Needed: a cover over the left drive wheel of a floor robot, 50,000 a year. It also closes the suspension's bearings, stops its upward travel and carries a lift-off switch. Datum: robot centre on the floor; x back, y outward to the left, z up, mm.
- Wheel: 70 × 20, axle (0, 118, 35) at its highest; it drops 30.
- Suspension arm: turns about x −62.6, z 42 on a sleeve of 29.4 at y 129.5, which tapers to 28.9 at its end, y 107. Open half-bearings below it stand at y 108.3–110.7 and 126.3–128.7, up to z 42.
- The arm's body, y 129.5–147.6, must stop with its top at z 57, x −12. The wheel carries 17 N.
- Screw posts for 2.9 screws: (−85, 117), top z 42; (44, 120), top z 33.5.
- Switch: seat z 61, plunger down at (−66.5, 135.5); 2.2 screw at (−66.5, 122.5), its ear at z 67.
- Deck above: z 76. Chassis plate behind the wheel: top z 25.5. Wet grit and hair.

All these jobs sit round one wheel, so one ABS moulding does them and two screws hold it. The arch is about 2 mm thick and clears the raised tyre by about 2 mm above, fore and aft, and by at least 0.8 at the sides; its top, at z 73.8, stays under the deck.

Ahead of the arch a hollow box comes down over the sleeve. Its two end walls have round notches that complete the half-bearings, with 0.2 mm of play.

The outer wall is cut away for the arm. Above the cut a shelf, 26 long and 2 thick, is the stop. The wheel's 17 N becomes 17 × 62.6 / 50.6 = 21 N there. It lands on the shelf's front end; with 10 mm of root working, that is about 16 MPa.

A second shelf holds the switch, with a 3.4 mm hole for its plunger, and a post beside it takes the screw. Everything faces up or down, so the mould needs no slides.

Behind the tyre the rim comes down to z 26, 0.5 mm above the chassis plate. A rim that stayed level at z 33.5 would leave a gap of 8 mm, through which wet grit and hair get into the robot. The deeper rim runs from x 18 back; in the outer wall only from x 22.5 back, so that the cut for the arm stays open. It narrows downward, so that the mould's lower half forms it, under the rear screw's ear too.

The model, in CadQuery:

```python
"""Left hood. Here y runs to the robot's right, so the finished hood lies at negative y."""

import math
import cadquery as cq

DRAFT = 0.6
SLOPE = math.tan(math.radians(DRAFT))
WALL = 2
LARGE = dict(clear=3.2)  # 2.9 x 9.5 thread-forming screw
SMALL = dict(pilot=1.7, boss=4.6)  # 2.2 x 6.5 thread-forming screw
PLATE_TOP = 25.5
SENSOR_EAR = 13
MODULE = 0.6
FINAL_MODULE = 0.7
PINION, FINAL_PINION, WHEEL = 14, 12, 56
WHEEL_TRAIN = [(PINION, WHEEL)] * 2 + [(FINAL_PINION, 48)]  # tooth counts in pairs, from the motor on; they set the length of the wheel's arm
MOP_TRAIN = [(PINION, WHEEL)] * 2 + [(FINAL_PINION, 36)]
CASE_R = 20.5
SLEEVE_D = 29.4
WHEEL_R = 35
ARM_Y = 129.5
PIVOT_Z = 42
CRADLE_Y = (108, 126)
HOOD_SCREWS = [(-85, 117, PIVOT_Z), (44, 120, PLATE_TOP + 8)]
DROP_SWITCH = (-66.5, 135.5)
DROP_SWITCH_Z = 61
PAD_X = 105
PAD_Y = 68.5
MOP_ANGLE = -26


def polar(radius, angle, about=(0, 0)):
    return about[0] + radius * math.cos(math.radians(angle)), about[1] + radius * math.sin(math.radians(angle))


def reach(train, modules=(MODULE, MODULE, FINAL_MODULE)):
    """How far along its gearcase the last shaft of a train lies."""
    return sum(module * (a + b) / 2 for (a, b), module in zip(train, modules))


WHEEL_REACH = reach(WHEEL_TRAIN)
ARM_TILT = math.degrees(math.asin((PIVOT_Z - WHEEL_R) / WHEEL_REACH))
PIVOT_X = -WHEEL_REACH * math.cos(math.radians(ARM_TILT))
MOP_PIVOT = polar(-reach(MOP_TRAIN), MOP_ANGLE, (PAD_X, PAD_Y))
STOP_RISE = WHEEL_R + 12 * math.tan(math.radians(ARM_TILT)) + CASE_R / math.cos(math.radians(ARM_TILT))  # the arm's top, 12 ahead of the axle


def block(x0, x1, y0, y1, z0, z1, draft=DRAFT):
    """A rectangle at z0, extruded to z1 and narrowing on the way by its draft."""
    return (
        cq.Workplane("XY", origin=((x0 + x1) / 2, (y0 + y1) / 2, z0))
        .rect(x1 - x0, y1 - y0)
        .extrude(z1 - z0, taper=draft)
    )


def arch(r, top):
    """The hood's outline in x and z, pulled along y."""
    return (
        cq.Workplane("XZ", origin=(0, 90, 0))
        .polyline([(-r - 0.5, PLATE_TOP - 1), (r + 0.5, PLATE_TOP - 1), (r, top), (-r, top)])
        .close()
        .extrude(-70)
        .edges("|Y").edges(">Z")
        .fillet(34)
    )


def sleeve_notch(y):
    """The bearing of a wheel arm's sleeve at y, with 0.2 of play."""
    r = (SLEEVE_D + 0.2 - 2 * SLOPE * (ARM_Y - y - 3)) / 2
    return (
        cq.Workplane("XZ", origin=(PIVOT_X, y - 1, PIVOT_Z))
        .moveTo(r, 0)
        .threePointArc((0, r), (-r, 0))
        .lineTo(-r - 0.03, -1)
        .lineTo(r + 0.03, -1)
        .close()
        .extrude(-5)
    )


def make_right_hood():
    """Covers the wheel, closes the arm's bearings and carries its stop and the drop switch."""
    hood = arch(38.6, 73.8).intersect(block(-60, 60, 104.7, 131.6, PLATE_TOP + 8, 80))
    hood = hood.union(block(18, 39.2, 104.7, 131.6, PLATE_TOP + 8, PLATE_TOP + 0.5))  # deeper rim behind the tyre; it narrows downward, to draw from the mould's lower half
    inside = arch(36.7, 71.9).intersect(block(-60, 60, 106.7, 129.6, PLATE_TOP, 80))
    hood = hood.cut(inside)

    hood = hood.union(block(PIVOT_X - 18, -33, CRADLE_Y[0], CRADLE_Y[1] + 3, PIVOT_Z, PIVOT_Z + 17.5))
    hood = hood.cut(block(PIVOT_X - 16, -30, CRADLE_Y[0] + 2.5, CRADLE_Y[1] + 0.7, PLATE_TOP + 7, PIVOT_Z + 15.5))
    hood = hood.cut(inside)
    for y in CRADLE_Y:
        hood = hood.cut(sleeve_notch(y))

    room = (
        cq.Workplane("XZ", origin=(0, 128, 0))
        .polyline([(-50, 20), (22.5, 20), (22, STOP_RISE), (-12, STOP_RISE), (-12.3, 61.5), (-50, 61.5)])
        .close()
        .extrude(-12)
    )
    kept_y, kept_z = CRADLE_Y[1] + 2.4, PIVOT_Z - 10
    kept = (
        cq.Workplane("YZ", origin=(-100, 0, 0))
        .polyline([(100, kept_z), (kept_y, kept_z), (kept_y + (80 - kept_z) * SLOPE, 80), (100, 80)])
        .close()
        .extrude(200)
    )
    hood = hood.cut(room.cut(kept))  # for the arm
    hood = hood.cut(block(-45, -30, CRADLE_Y[0] - 0.6, 140, PLATE_TOP, PIVOT_Z))
    hood = hood.cut(block(-41, -29.5, CRADLE_Y[1] - 1, 140, PLATE_TOP, PIVOT_Z + 15.5))

    stop = block(-12, 14, 130, 141, STOP_RISE, STOP_RISE + WALL, 0).edges("|Z").fillet(1)
    hood = hood.union(stop)

    # the switch's shelf
    shelf = (
        block(DROP_SWITCH[0] - 4, DROP_SWITCH[0] + 4, CRADLE_Y[1] + 0.7, 140.5, DROP_SWITCH_Z - WALL, DROP_SWITCH_Z, 0)
        .edges("|Z")
        .fillet(1)
        .faces(">Z")
        .workplane(origin=(*DROP_SWITCH, DROP_SWITCH_Z))
        .hole(3.4)
    )
    hood = hood.union(shelf)

    root, face = PIVOT_Z + 17.5, DROP_SWITCH_Z + 6
    foot = cq.Workplane("XY", origin=(DROP_SWITCH[0], DROP_SWITCH[1] - SENSOR_EAR, root))
    post = foot.circle(SMALL["boss"] / 2 + (face - root) * SLOPE).extrude(face - root, taper=DRAFT)
    bore = foot.circle(SMALL["pilot"] / 2).extrude(face - root)
    hood = hood.union(post).cut(bore)

    # clears a tube beside the right wheel; the left hood has none there, and merely keeps the cut
    tube = (
        cq.Workplane("XY", origin=(*MOP_PIVOT, PLATE_TOP))
        .circle((SLEEVE_D + 5.2) / 2)
        .extrude(56 - PLATE_TOP, taper=DRAFT)
    )
    hood = hood.cut(tube)

    for (x, y, z), to in zip(HOOD_SCREWS, (PIVOT_X - 17.2, 38.2)):
        end = x + math.copysign(3.4, x)
        tab = (
            block(min(to, end), max(to, end), y - 5, y + 5, z, z + WALL, 0)
            .edges("|Z").edges(">X" if x > 0 else "<X")
            .fillet(3)
            .faces(">Z")
            .workplane(origin=(x, y, z + WALL))
            .hole(LARGE["clear"])
        )
        hood = hood.union(tab)
    return hood


result = make_right_hood().mirror("XZ")
```
